Please join a bought ankle joint to the foot of the right shank bar of an exoskeleton. Two pieces a year.

Datum: ankle axis; X backward, Y up, Z inward.

The bar is 36 mm wide, X = 14 to 50, and 20 mm thick, Z = 3 to 23. It ends at Y = 35. Its holes for M5 screws are at X = 24 and 40, Y = 47 and 62; the screws come from the outer side and reach 10 mm past its inner face.

The joint's tab is 20 mm wide, 12 mm thick from Z = 23 to 35, and ends at X = 45.8 with 7 mm corners. It has M5 threads at (25, 0) and (39, 0). Its round hub, 30 mm across, stands outward on the ankle axis. Above the hub, at the tab's level, its stop block fills 60° out to 26 mm radius, and so reaches back to X = 13. Its stirrup swings from Z = 35.5 inward.

The wearer's forefoot puts 60 Nm about the ankle axis into the tab. The machine's weight comes down the bar. Sweat and knocks are likely.

The tab has only two screws, 14 mm apart. If they carried the 60 Nm, each would see 60 / 0.014 = 4.3 kN of shear. So the holder forks round the tab with a slot 20.1 mm wide along its whole length: the tab's edges meet the jaws within 0.1 mm, long before the screws touch their 5.5 mm holes, where they have 0.25 mm. The lower jaw is 8 mm deep; the upper one runs on into the tongue.

A slot of 20.0 mm would leave the 20 mm tab no play, and the anodising narrows it by another 0.01 to 0.02 mm, so the tab would jam. The 20.1 mm are therefore measured after anodising.

It is one piece of 7075, milled from both sides, then tumbled and black anodised against sweat and sharp edges.

It has two levels. The inner one is 12 mm thick like the tab; it runs up behind the bar as a tongue and takes the four bar screws with 10 mm of thread. The outer one is a 20 mm block, flush with the bar, whose top butts on the bar's end at Y = 35. The weight passes through that face and not through the screws.

The block is hollowed to 16 mm radius round the joint's hub, 1 mm clear. The tab's screw heads are sunk 5 mm into it.

The model, in FreeCAD:

```python
"""Ankle holder right."""

import FreeCAD as App
import Part
from FreeCAD import Vector
from math import asin, atan2, cos, degrees, hypot, radians, sin

SHANK = 420  # from the knee axis down to the ankle axis; SHANK_BAR_Y and HOLDER_SCREW_Y count from the knee
CLEAR = {3: 3.4, 4: 4.5, 5: 5.5, 6: 6.6}
OUTPUT_PLATE = (-35, -23)  # faces of the inner level; Z runs outward here, as on the left leg, until the twin is mirrored at the end
SHANK_BAR_X = (14, 50)
SHANK_BAR_Y = (-385, -178)
SHANK_BAR_THICK = 20
SHANK_SCREW_X = (24, 40)
HOLDER_SCREW_Y = (-358, -373)
ANKLE_D = 30
ANKLE_SCREWS = ((25, 0), (39, 0))
TAB_WIDTH, TAB_PLAY, TAB_END, TAB_CORNER = 20, 0.1, 46, 7  # the ankle joint's tab is a 20 mm orthotic bar; its play is measured after anodising


def polar(radius, angle, z=0.0, about=(0, 0)):
    return Vector(about[0] + radius * cos(radians(angle)), about[1] + radius * sin(radians(angle)), z)


def grid(xs, ys):
    return [(x, y) for y in ys for x in xs]


def heading(a, b):
    """The direction of the tangent from one circle (x, y, r) to the next."""
    return degrees(atan2(b[1] - a[1], b[0] - a[0]) - asin((b[2] - a[2]) / hypot(b[0] - a[0], b[1] - a[1])))


def belt(circles, z=0.0):
    """The face inside a belt laid anticlockwise round circles (x, y, r); a negative r is a hollow."""
    rim = lambda c, way: polar(c[2], way - 90, z, about=c)
    following = [*circles[1:], circles[0]]
    closing = heading(circles[-1], circles[0])
    ways, edges = [closing, *map(heading, circles, following)], []
    for here, after, come, go in zip(circles, following, ways, ways[1:]):
        sweep = (go - come) % 360 if here[2] > 0 else -((come - go) % 360)
        edges.append(Part.Arc(rim(here, come), rim(here, come + sweep / 2), rim(here, go)).toShape())
        edges.append(Part.LineSegment(rim(here, go), rim(after, go)).toShape())
    return Part.Face(Part.Wire(edges))


def holes(points, diameter, z0=-100, z1=100):
    return [Part.makeCylinder(diameter / 2, z1 - z0, Vector(x, y, z0)) for x, y in points]


def make_ankle_holder():
    """From the ankle axis: a block that butts on the shank bar's end, and a tongue behind the bar that forks round the joint's tab."""
    (z0, z1), joint, top = OUTPUT_PLATE, SHANK_BAR_Y[0] + SHANK, HOLDER_SCREW_Y[0] + SHANK + 4
    front, back, jaw = SHANK_BAR_X[0] + 4, SHANK_BAR_X[1] - 4, (TAB_WIDTH + TAB_PLAY) / 2 + 4
    fork = [(TAB_END - TAB_CORNER, way * ((TAB_WIDTH + TAB_PLAY) / 2 - TAB_CORNER), -TAB_CORNER) for way in (1, -1)]
    tongue = belt([(back, top, 4), (front, top, 4), (front, jaw, 4), *fork, (front, -jaw, 4), (back, -jaw, 4)], z0)
    tongue = tongue.extrude(Vector(0, 0, z1 - z0))
    block = belt([(back, joint - 4, 4), (6, joint - 4, 4), (-2, 21, 3), (0, 0, -ANKLE_D / 2 - 1), (front, -jaw, 4), (back, -20, 4)], z1)
    block = block.extrude(Vector(0, 0, SHANK_BAR_THICK))
    piece = tongue.fuse(block).removeSplitter()
    for drill in (
        holes(grid(SHANK_SCREW_X, [y + SHANK for y in HOLDER_SCREW_Y]), 5)
        + holes(ANKLE_SCREWS, CLEAR[5])
        + holes(ANKLE_SCREWS, 10, z1 + SHANK_BAR_THICK - 5, z1 + SHANK_BAR_THICK)
    ):
        piece = piece.cut(drill)
    return piece


piece = make_ankle_holder()

result = piece.mirror(Vector(0, 0, 0), Vector(0, 0, 1))
Part.show(result)
```
